On the right side of a robot's upper arm, a moving harness needs a cover that a technician can take off and that survives knocks from people restocking a kiosk. From the shoulder axis at mid-width (x toward the elbow, y left, z up), the arm's face lies at y = −44, its edge runs from z = −27 to 70 at x = 100 and ends in a 45 mm radius round x = 260, and M3 threads wait at (97, −19) and (118, 69) in that face and at (226, −22) and (240, 43) in a plate at y = −48. The harness swings out to y = −74, the shoulder's cheek turns on the near side of a line that runs at z = 0 from x = 80 at the arm's face to x = 98 at y = −79, and shifts 2 mm toward the elbow for every 10 mm up, and 1,500 covers are made a year.

A deep shell with a curved skin, 1,500 times a year, is a moulding. I choose PC-ABS for its toughness, with a 2.5 mm wall.

The skin carries the arm's outline on from y = −44 and ends in a flat at y = −79. That leaves the inner face at −76.5, outside the harness's sweep. The sides lean in by 5 mm over the first 25 mm and then bevel to the flat, so the shell draws straight out of a mould that parts at its rim. The gate sits on that rim too.

Toward the shoulder, a sloped end wall follows the line that the cheek needs.

Four hollow posts reach down to the threads. They are 9.6 mm across at the foot and have a 2 mm floor under each screw head. Short M3 screws therefore do, and their heads lie deep in wells where nothing catches on them.

The part in build123d (millimetres):

```python
"""Arm cable cover."""

import math
from collections import namedtuple
from types import SimpleNamespace as Sizes
from build123d import *

CLEAR = {2: 2.4, 2.5: 2.9, 3: 3.4, 4: 4.5, 5: 5.5, 6: 6.6, 8: 9}
WELL = Sizes(boss=9.6, hole=6.4, floor=2)  # where a cover's M3 screw is sunk
ARM_OUTLINE = ((-54, 0, 12), (-47, 27, 12), (-27, 47, 12), (0, 54, 12), (32, 55, 12), (64, 59, 12), (95, 69, 12), (125, 77, 12), (157, 78, 12), (190, 72, 12), (222, 62, 12), (252, 52, 12),
               (277, 42, 12), (297, 26, 12), (305, 0, 12), (297, -26, 12), (275, -42, 12), (250, -44, 14), (226, -35, 16), (200, -25, 18), (170, -22, 19), (136, -23, 20), (100, -27, 20),
               (64, -37, 17), (31, -48, 14), (0, -54, 12), (-27, -47, 12), (-47, -27, 12))
ARM_CORNERS = (3, 12, 16, 25)  # where hub, back, elbow and front meet
ARM = Sizes(half=44, crown=3.5, seam=66, shoulder=69, side=79, wall=7, ramp=(80, 0.2, 0.53), blend=18, pocket=((134, -27), (182, 2), (182, 22), (165, 64), (126, 86)), pocket_corner=10, root_blend=8, tray=50, motor_face=44, plate_seat=51,
            ring=(112, 12), pad=84, opening=98, adjust=2, post=51, bar=(64, -14), zero=(38, 48, 57), heads=54, overrun=3.5, plate_thick=4, plate_from=134,
            plate_screws=((173, 13), (140, 69), (147, -13)), tie=(164, -2), earth=(162, 42))
ARM_COVER = Sizes(wall=2.5, screws=((97, -19), (118, 69)), plate_screws=((226, -22), (240, 43)))


def right(x, y, z):
    return Plane((x, y, z), (1, 0, 0), (0, -1, 0)).location


def turned(profile, at=Location()):
    """A profile of (diameter, z) revolved about z."""
    with BuildPart() as body:
        with BuildSketch(Plane.XZ):
            with BuildLine():
                Polyline([(d / 2, z) for d, z in profile], close=True)
            make_face()
        revolve(axis=Axis.Z)
    return at * body.part.solid()


def rod(at, d, low, high, taper=0):
    """A round bar along a place's z axis, which narrows upward by taper degrees."""
    return turned([(0, low), (d, low), (d - 2 * (high - low) * math.tan(math.radians(taper)), high), (0, high)], at)


def arm_section(y, wall=0, flat=False):
    """The upper arm's side outline at y, wall inside its crowned skin; flat gives the covers' outer face."""
    points = []
    for k, (x, z, bevel) in enumerate(ARM_OUTLINE):
        (x0, z0, _), (x1, z1, _) = ARM_OUTLINE[k - 1], ARM_OUTLINE[(k + 1) % len(ARM_OUTLINE)]
        inset = wall + (bevel if flat else ARM.crown * ((y / ARM.half) ** 2 - 1))
        points.append(Vector(x, y, z) + Vector(z1 - z0, 0, x0 - x1).normalized() * inset)
    count, curves = len(points), []
    for first, last in zip(ARM_CORNERS, ARM_CORNERS[1:] + (ARM_CORNERS[0] + count,)):
        ways = [(points[(k + 1) % count] - points[(k - 1) % count]) * 0.52 for k in (first, last)]
        curves.append(Edge.make_spline([points[k % count] for k in range(first, last + 1)], ways, parameters=list(range(last - first + 1)), scale=False))
    return curves


def banded(sections):
    """A body of ruled bands from each section to the next."""
    bands = [Face.make_surface_from_curves(a, b) for low, high in zip(sections, sections[1:]) for a, b in zip(low, high)]
    return Solid(Shell(bands + [Face(Wire(sections[k])) for k in (0, -1)])).fix()


def arm_ramp(side, wall=0, blend=0):
    """The room beside the hub in which the column's cheek turns, grown by wall."""
    start, skew, slope = ARM.ramp
    start, y0, y1 = start - 100 * skew + wall * (math.hypot(1, slope) - slope), ARM.half - wall, 100
    plan = Face(Wire.make_polygon([(x, side * y, -100) for x, y in ((-120, y0), (start, y0), (start + (y1 - y0) * slope, y1), (-120, y1))]))
    if blend:
        plan = plan.fillet_2d(blend + wall, plan.vertices().sort_by_distance((start, side * y0, -100))[:1])
    return Solid.extrude(plan, (200 * skew, 0, 200))


Cover = namedtuple("Cover", "outer inner wells holes bosses", defaults=((), ()))


def well_bosses(cover):
    return [rod(at, WELL.boss, 0, 45, -0.6) for at in cover.wells] + list(cover.bosses)


def well_pins(cover):
    """The wells in which the screw heads lie, and other holes from outside."""
    profile = [(0, -0.5), (CLEAR[3], -0.5), (CLEAR[3], WELL.floor), (WELL.hole, WELL.floor), (WELL.hole + 1.5, 45), (0, 45)]
    return [turned(profile, at) for at in cover.wells] + list(cover.holes)


ARM_WELLS = [right(x, -ARM.half, z) for x, z in ARM_COVER.screws] + [right(x, -ARM.half - ARM.plate_thick, z) for x, z in ARM_COVER.plate_screws]


def arm_shell(side, levels, wall, wells, holes=()):
    """A cover that carries the arm's skin on through the levels, and ends in a bevel and a flat."""
    outer = banded([arm_section(side * y) for y in levels] + [arm_section(side * ARM.side, flat=True)])
    inside = [levels[0] - 1, *levels[1:-1], levels[-1] - wall / 2]
    inner = banded([arm_section(side * y, wall) for y in inside] + [arm_section(side * (ARM.side - wall), wall / 3, flat=True)])
    return Cover(outer - Pos(-ARM.ramp[2], -side, 0) * arm_ramp(side), inner - arm_ramp(side, wall), wells, holes)


def arm_cable_cover():
    return arm_shell(-1, (ARM.half, ARM.shoulder), ARM_COVER.wall, ARM_WELLS)


cover = arm_cable_cover()

with BuildPart() as room:
    add(cover.inner)
    add(well_bosses(cover), mode=Mode.SUBTRACT)
with BuildPart() as shell:
    add(cover.outer)
    add(room.part, mode=Mode.SUBTRACT)
    add(well_pins(cover), mode=Mode.SUBTRACT)

result = shell.part
```
